This piece closes the back of a servo motor, carries the rear bearing and seats the resolver. Measure z rearward from the housing's end face, y up.

- Housing: 96 mm round, flat top 54 wide at y 49, bore 90; M5 threads at (±23, ±45); 3 mm dowel at (17, 45.3), standing out 4 mm
- Bearing 35 × 11 from z −7 to 4, free to slide, with a spring washer pressed to 2 mm behind it; radial load 660 N
- Winding head: 55 mm inside, 81.4 outside, ending at z −2; its leads need 8 mm behind it
- Rotor: 49 mm round, turning inside the winding head, ending at z −10.2
- Seven wires leave rearward through a grommet for an 8 mm hole in a 1.5 mm panel; two of them, the brake's, come in a 3.2 mm sleeve from a channel in the housing's bore at (−12.8, 44.8), and the spigot must be open there
- Resolver: 36.8 mm pilot, front face at z 8.5
- Resolver cover: 62 mm, rim at z 11.5
- Six M3 screws on a 44 mm circle every 60° from 0°, for clamps and cover
- Earth terminal, M4, on bare metal

Make 1,500 a year. Keep the motor short.

Length is saved by letting the bearing hub reach into the winding head. The hub runs 9 mm forward of the joint and narrows to 45 mm there, about 5 mm clear of the head all round.

A356 sand casting suits the deep room round the hub and the lead pocket, which a core forms with 2° of draft. Bearing bore, resolver pilot and spigot are then turned. The bearing bore is 35.02 mm, so the outer ring slides as the shaft warms.

The back wall is 5 mm and leaves 10 mm behind the winding head for wires. At the grommet it is thinned to 1.5 mm from both sides. The four screw lugs are 8 mm thick.

Resolver and cover share one turned recess: 36.8 mm for the pilot and 62.3 mm for the cover, with the six M3 threads between them. The earth screw has a milled flat outside and a 3.5 mm boss inside, which lengthens its thread.

The part in CadQuery (millimetres):

```python
"""Rear shield; z = 0 is the housing's end face.

Sizes that end in _AT are measured from the motor's front flange face, 173 mm further forward.
"""

import math
import cadquery as cq

BODY_D = 96
TOP_W, TOP_H = 54, 49  # flat top: width, height above the axis
TOP_CORNER_R = 3.5
RIB_W = 9  # foot of the two lower screw ribs; their inner sides, at 45 degrees
BLEND_R = 2
SHIELD_PROUD = 0.6  # the cast shields stand over the extrusion
SCREW_X, SCREW_Y = 23, 45
DRAFT, POCKET_DRAFT = 1, 2
LEAD_IN = 0.5
M3 = (3, 0.5, 2.5, 3.4)
M4 = (4, 0.7, 3.3, 4.5)
M5 = (5, 0.8, 4.2, 5.5)
DRILL_POINT = 140
DOWEL_DRILL = 2.8
DOWEL_SLIP = (3.03, 4.5)
DOWEL_CHIP_ROOM = 0.5
DOWEL_XY = (17, 45.3)
COLLAR_CORNER_R = 2.5
HOUSING_AT, HOUSING_L = 59, 114
CAST_R = 3
SHIELD_BORE, SPIGOT_L = 85, 3
SPIGOT_PLAY = 0.08
STATOR_D = 90
REAR_AT = HOUSING_AT + HOUSING_L
REAR_L, REAR_LUG_T, REAR_EDGE_R = 13, 8, 1.5
OUTLET_W, SPOT_FACE_D, SPOT_FACE_DEPTH = 35, 10, 0.5
REAR_WALL, REAR_HUB_D, REAR_HUB_L = 5, 52, 9
HUB_NOSE_D, HUB_CONE = 45, (-3, 1.5)  # the hub narrows inside the winding head
OUTLET_POCKET_W, OUTLET_POCKET_H = 18, 45.5
GROMMET_X, GROMMET_Y, GROMMET_SEAT_D, GROMMET_WEB = -8, 38, 13, 1.5
BACK_FLAT_DEPTH = 1.5  # seats of the grommet and the earth lug
POWER_GROMMET = dict(hole=8, bore=5, outside=11, lip=1.5)
REAR_BEARING_AT, REAR_BEARING = 166, (15, 35, 11, 21.4)  # 6202: bore, outside, width, inner ring
WAVE_H = 2
REAR_WEB_D = 26
TAIL_PCD, TAIL_TAP_DEPTH, TAIL_DRILL_DEPTH = 44, 8.5, 10  # clamp and cover screws
CLAMP_ANGLES, COVER_ANGLES = (0, 120, 240), (60, 180, 300)
EARTH_X = 39
EARTH_Y = 0
EARTH_FLAT_W, EARTH_FLAT_REACH, EARTH_BOSS_D, EARTH_BOSS_H = 9, 15, 10, 3.5  # bare flat for the lug, boss behind it
RESOLVER_AT = 181.5
RESOLVER_D = 36.8
COVER_D = 62
COVER_SEAT_DEPTH = 1.5
COVER_PLAY = 0.3
COVER_AT = REAR_AT + REAR_L - COVER_SEAT_DEPTH
SLIP = 0.02
SHIELD_SCREWS = [(x, y) for y in (SCREW_Y, -SCREW_Y) for x in (SCREW_X, -SCREW_X)]


def polar(radius, angle):
    return radius * math.cos(math.radians(angle)), radius * math.sin(math.radians(angle))


def tan(angle):
    return math.tan(math.radians(angle))


def revolved(points):
    """The solid revolved about z, through (diameter, z)."""
    return cq.Workplane("XZ").polyline([(d / 2, z) for d, z in points]).close().revolve(360, (0, 0, 0), (0, 1, 0))


def blind_hole(drill, depth, thread, thread_depth):
    """A drilled hole from z = 0 downward, with its point, and its thread at the major diameter."""
    return revolved([(0, 0), (thread, 0), (thread, -thread_depth), (drill, -thread_depth),
                     (drill, -depth), (0, -depth - drill / 2 / tan(DRILL_POINT / 2))])


def dowel_hole(fit):
    reamed, depth = fit
    return blind_hole(DOWEL_DRILL, depth + DOWEL_CHIP_ROOM, reamed, depth)


def rounded_rect(x, width, height, corner):
    """A rectangle with rounded corners, centred on x and standing on y = 0."""
    return cq.Sketch().push([(x, height / 2)]).rect(width, height).reset().vertices().fillet(corner).reset()


def body_outline(proud, corner):
    """Round body with the flat top and the two lower ribs."""
    side, top, heel = TOP_W / 2 + proud, TOP_H + proud, TOP_W / 2 - RIB_W
    points = [(side, top), (-side, top), (-side, -top), (-heel, -top), (0, heel - top), (heel, -top), (side, -top)]
    return (
        cq.Sketch()
        .circle(BODY_D / 2 + proud)
        .polygon(points + points[:1])
        .clean()
        .vertices(cq.selectors.BoxSelector((-side - 1, 1 - top, -1), (side + 1, top - 1, 1)))
        .fillet(BLEND_R)
        .reset()
        .vertices(">Y or <Y")
        .fillet(corner)
        .reset()
    )


def rear_body():
    """The rear shield's cast outside: round body, lead outlet and lugs."""
    outlet = (
        cq.Workplane()
        .placeSketch(rounded_rect(0, OUTLET_W, TOP_H + SHIELD_PROUD, COLLAR_CORNER_R))
        .extrude(REAR_L, taper=DRAFT)
    )
    lugs = (
        cq.Workplane()
        .placeSketch(body_outline(SHIELD_PROUD, TOP_CORNER_R + SHIELD_PROUD))
        .extrude(REAR_LUG_T + SPOT_FACE_DEPTH, taper=DRAFT)
    )
    return (
        cq.Workplane(cq.Plane((0, 0, 0), (0, 1, 0), (0, 0, 1)))
        .circle(BODY_D / 2 + SHIELD_PROUD)
        .extrude(REAR_L, taper=DRAFT)
        .union(outlet)
        .faces(">Z")
        .edges()
        .fillet(REAR_EDGE_R)
        .union(lugs)
    )


def rear_room(bore):
    """The cast room for the wiring round the rear bearing hub and the earth boss, with the pocket behind the lead outlet."""
    floor, mouth = REAR_L - REAR_WALL, -REAR_HUB_L
    spread = (floor - mouth) * tan(POCKET_DRAFT)
    outline = (
        rounded_rect(GROMMET_X, OUTLET_POCKET_W + 2 * spread, OUTLET_POCKET_H + spread, CAST_R + 1 + spread)
        .circle(bore / 2 + spread)
        .clean()
    )
    foot = REAR_HUB_D + 2 * (floor - HUB_CONE[1]) * tan(POCKET_DRAFT)
    nose = HUB_NOSE_D - 2 * (HUB_CONE[0] - mouth) * tan(POCKET_DRAFT)
    hub = (
        revolved([(0, mouth), (nose, mouth), (HUB_NOSE_D, HUB_CONE[0]), (REAR_HUB_D, HUB_CONE[1]), (foot, floor), (0, floor)])
        .edges("%CIRCLE")
        .filter(lambda edge: HUB_CONE[0] - 1 < edge.Center().z < HUB_CONE[1] + 1)
        .fillet(CAST_R)
    )
    earth_boss = cq.Solid.makeCone(EARTH_BOSS_D / 2, EARTH_BOSS_D / 2 + EARTH_BOSS_H, EARTH_BOSS_H,
                                   cq.Vector(EARTH_X, EARTH_Y, floor - EARTH_BOSS_H))
    return (
        cq.Workplane(origin=(0, 0, mouth))
        .placeSketch(outline)
        .extrude(floor - mouth, taper=POCKET_DRAFT)
        .cut(hub)
        .faces(">Z")
        .edges()
        .fillet(BLEND_R)
        .cut(cq.Workplane(obj=earth_boss))
    )


REAR_SPIGOT_D = STATOR_D - SPIGOT_PLAY
REAR_ROOM_D = SHIELD_BORE - 1
WAVE_AT = REAR_BEARING_AT + REAR_BEARING[2]
FLOATING_BORE = REAR_BEARING[1] + SLIP
BEARING_POCKET = [(FLOATING_BORE + 2 * LEAD_IN, -REAR_HUB_L), (FLOATING_BORE, LEAD_IN - REAR_HUB_L),
                  (FLOATING_BORE, WAVE_AT + WAVE_H - REAR_AT), (REAR_WEB_D, WAVE_AT + WAVE_H - REAR_AT)]
BACK_FLAT = REAR_L - BACK_FLAT_DEPTH
TAIL_SEATS = [(COVER_D + COVER_PLAY, REAR_L), (COVER_D + COVER_PLAY, COVER_AT - REAR_AT), (RESOLVER_D + 2 * LEAD_IN, COVER_AT - REAR_AT),
              (RESOLVER_D, COVER_AT - REAR_AT - LEAD_IN), (RESOLVER_D, RESOLVER_AT - REAR_AT), (REAR_WEB_D, RESOLVER_AT - REAR_AT)]

spigot = revolved([(0, 0), (REAR_SPIGOT_D, 0), (REAR_SPIGOT_D, LEAD_IN - SPIGOT_L), (REAR_SPIGOT_D - 2 * LEAD_IN, -SPIGOT_L),
                   (REAR_HUB_D + 2, -SPIGOT_L), (REAR_HUB_D + 2, -REAR_HUB_L), (0, -REAR_HUB_L)])
grommet_recess = (
    cq.Workplane(origin=(GROMMET_X, GROMMET_Y, BACK_FLAT - GROMMET_WEB))
    .circle(GROMMET_SEAT_D / 2)
    .extrude(-REAR_WALL)
)

shield = (
    rear_body()
    .union(spigot)
    .cut(rear_room(REAR_ROOM_D))
    .cut(revolved([(0, -REAR_HUB_L), *BEARING_POCKET, *TAIL_SEATS[::-1], (0, REAR_L)]))
    .copyWorkplane(cq.Workplane(origin=(0, 0, REAR_L)))
    .pushPoints(SHIELD_SCREWS)
    .cboreHole(M5[3], SPOT_FACE_D, REAR_L - REAR_LUG_T, REAR_L)
    .pushPoints([(GROMMET_X, GROMMET_Y)])
    .cboreHole(POWER_GROMMET["hole"], GROMMET_SEAT_D, BACK_FLAT_DEPTH, REAR_WALL)
    .cut(grommet_recess)
    .pushPoints([(EARTH_X, EARTH_Y + EARTH_FLAT_REACH / 2)])
    .slot2D(EARTH_FLAT_REACH + EARTH_FLAT_W, EARTH_FLAT_W, 90)
    .cutBlind(-BACK_FLAT_DEPTH)
    .pushPoints([(EARTH_X, EARTH_Y)])
    .hole(M4[0], REAR_WALL + EARTH_BOSS_H)
)

tail_hole = blind_hole(M3[2], TAIL_DRILL_DEPTH, M3[0], TAIL_TAP_DEPTH)
for a in CLAMP_ANGLES + COVER_ANGLES:
    shield = shield.cut(tail_hole.translate((*polar(TAIL_PCD / 2, a), COVER_AT - REAR_AT)))

shield = shield.cut(dowel_hole(DOWEL_SLIP).rotate((0, 0, 0), (1, 0, 0), 180).translate((*DOWEL_XY, 0)))

result = shield
```
